An air cylinder turns a robot's tool through 90 degrees, and this part joins its rod to the crank. Both ends turn on 10 mm pins, 38 mm apart, in plain bushes 12 mm outside and 12 mm long that are pressed into the part.

- Rod end: a fork with a slot 12.2 mm wide. The slot's floor is 12 mm from the pin's axis.
- Crank end: two ears 30 mm apart. The block between them lies 17.6 mm from the pin's axis.

The cylinder has a 63 mm bore and runs at up to 0.7 MPa, so the part is pushed with 2.2 kN and pulled with 2.0 kN on every shot. It swings about 20 degrees at the rod and a quarter turn at the crank. Yearly need: 100.

The part carries push and pull along one line between two pins, so it is a straight bar with round ends: 58 x 20 x 12 mm.

- **Thickness:** 12 mm matches the bushes and leaves 0.2 mm of play in the fork.
- **Width:** 20 mm. The 10 mm end radius passes the fork's floor by 2 mm and the crank's block by 7.6 mm.
- **Strength:** beside an eye there is (20 - 12) x 12 = 96 mm² of steel. Pulling with 2.0 kN gives 21 MPa, a low figure for a part that reverses on every shot.
- **Eyes:** 11.98 mm, for a light press on the bushes, with a chamfer on one side where they enter.

It is milled from C45 flat bar. Both eyes are reamed in one set-up, which keeps them parallel; otherwise the pins would bind in the bushes. Tumbling removes the burrs and blackening slows rust.

The model, in OpenSCAD:

```openscad
// Flip link.

$fn = 96;

LEAD_IN = 0.5;
PRESS = 0.02;
LINK_L = 38;
LINK_W = 20;
LINK_T = 12;
BUSH_D = 12;
eps = 0.01;

// A bore along Z, from z0 up through z1, with a chamfer at its upper mouth.
module bore(d, z0, z1) {
    translate([0, 0, z0 - eps])
        cylinder(d = d, h = z1 - z0 + 2 * eps);
    translate([0, 0, z1 - LEAD_IN])
        cylinder(r1 = d / 2, r2 = d / 2 + LEAD_IN + eps, h = LEAD_IN + eps);
}

module oblong(length, width) {
    hull()
        for (x = [-1, 1] * (length - width) / 2)
            translate([x, 0])
                circle(d = width);
}

difference() {
    linear_extrude(LINK_T)
        translate([LINK_L / 2, 0])
            oblong(LINK_L + LINK_W, LINK_W);

    for (x = [0, LINK_L])
        translate([x, 0, 0])
            bore(BUSH_D - PRESS, 0, LINK_T);
}
```
